In a floor cleaning robot, this upright ties the base plate to the tray above it beside each drive wheel, and takes the push of the wheel's spring. Measure from the base plate's top face, on the machine's centre line, level with the wheel axle. The plate has 5.5 mm holes 114.5 out, at 66 and 80 fore and aft. The tray's underside is 131 up, with 5.5 mm holes 84.5 out, 60 fore and aft. The battery's side is 96 out, and its top 122 up. The spring rises through a 30 mm hole 118 out, and a motor cable through a 22 mm hole 116 out and 39 ahead; the other flank mirrors this. The spring's cap bolts on with two M5 screws, 21 fore and aft, 32 up, on a face 101 out, and pushes up with at most 310 N. A 110 × 58 circuit board, holes 100 × 48, sits 93 up. We need 5,000 a year indoors, near water.

The plate's holes lie outboard and the tray's inboard, so a Z section joins them with two bends: 3 mm S235, laser cut, folded and zinc plated. The web stands 98 to 101 out, 2 mm clear of the battery. Over the middle 116 mm I cut away the foot and the lowest 10 mm of web, which lets spring and cable through. Because the cut and all holes are symmetrical about the axle, the same piece turned half round fits the other flank.

That leaves two legs, each 29 mm wide. If they took the whole moment of the spring, 310 N × 18.5 mm over a section modulus of 87 mm³ gives 66 MPa, well below yield. The feet have clearance holes for through bolts. The top flange and the spring cap's holes are tapped M5, the board's four holes M3, so nobody has to hold a nut behind the battery.

The model, in FreeCAD:

```python
"""Side frame. z = 0 is the floor, 121 below the base plate's top face; x and y start at the brief's datum."""

import FreeCAD as App
import Part
from FreeCAD import Vector

T, BEND_R = 3, 3  # sheet steel
PLATE_Z, TRAY_Z = 118, 252
PLATE_TOP = PLATE_Z + T
SEAT_Z = 170
FRAME_X, FRAME_HALF, FRAME_FLANGE = 99.5, 87, 23
FRAME_SCREWS, FRAME_TOP_SCREWS = [(FRAME_X + 15, v) for v in (-80, -66, 66, 80)], [(FRAME_X - 15, v) for v in (-60, 60)]  # v: from the axle
SEAT_SCREWS = [(v, SEAT_Z - 17) for v in (-21, 21)]
BOARD_EDGE = 5
WHEEL_BOARD = (110, 58)
WHEEL_BOARD_Z = 214
X = Vector(1, 0, 0)
Z = Vector(0, 0, 1)
FAR = 700


def brick(xs, ys, zs):
    (x0, x1), (y0, y1), (z0, z1) = sorted(xs), sorted(ys), sorted(zs)
    return Part.makeBox(x1 - x0, y1 - y0, z1 - z0, Vector(x0, y0, z0))


def both(half):
    return -half, half


def holes(d, points, way, depth):
    return [Part.makeCylinder(d / 2, depth, Vector(*at), way) for at in points]


def level(points, z):
    return [(x, y, z) for x, y in points]


def bend(shape, corners, radius):
    """Round the edges that run along y through the (x, z) corners."""
    edges = [e for e in shape.Edges
             if any(e.CenterOfMass.distanceToPoint(Vector(x, 0, z)) < 0.01 for x, z in corners)]
    return shape.makeFillet(radius, edges)


def board_holes(size):
    return [(a * (size[0] / 2 - BOARD_EDGE), b * (size[1] / 2 - BOARD_EDGE)) for a in (-1, 1) for b in (-1, 1)]


WEB_BACK, WEB_FRONT = FRAME_X - T / 2, FRAME_X + T / 2
INNER_CORNERS = [(WEB_FRONT, PLATE_TOP + T), (WEB_BACK, TRAY_Z - T)]
OUTER_CORNERS = [(WEB_BACK, PLATE_TOP), (WEB_FRONT, TRAY_Z)]
FRAME_PROFILE = [
    (FRAME_X + FRAME_FLANGE, PLATE_TOP),
    (FRAME_X + FRAME_FLANGE, PLATE_TOP + T),
    INNER_CORNERS[0],
    OUTER_CORNERS[1],
    (FRAME_X - FRAME_FLANGE, TRAY_Z),
    (FRAME_X - FRAME_FLANGE, TRAY_Z - T),
    INNER_CORNERS[1],
    OUTER_CORNERS[0],
]

points = [Vector(x, -FRAME_HALF, z) for x, z in FRAME_PROFILE]
frame = Part.Face(Part.makePolygon(points + points[:1])).extrude(Vector(0, 2 * FRAME_HALF, 0))
frame = bend(frame, INNER_CORNERS, BEND_R)
frame = bend(frame, OUTER_CORNERS, BEND_R + T)

frame = frame.cut(brick((0, FAR), both(58), (0, PLATE_TOP + 10)))  # room for the spring and the motor cable
frame = frame.cut(
    holes(5.5, level(FRAME_SCREWS, PLATE_TOP), Z, T)
    + holes(5, level(FRAME_TOP_SCREWS, TRAY_Z), -Z, T)
    + holes(5, [(FRAME_X - T / 2, v, z) for v, z in SEAT_SCREWS], X, T)
    + holes(3, [(FRAME_X - T / 2, u, WHEEL_BOARD_Z + v) for u, v in board_holes(WHEEL_BOARD)], X, T)
)

result = frame.removeSplitter()
Part.show(result)
```
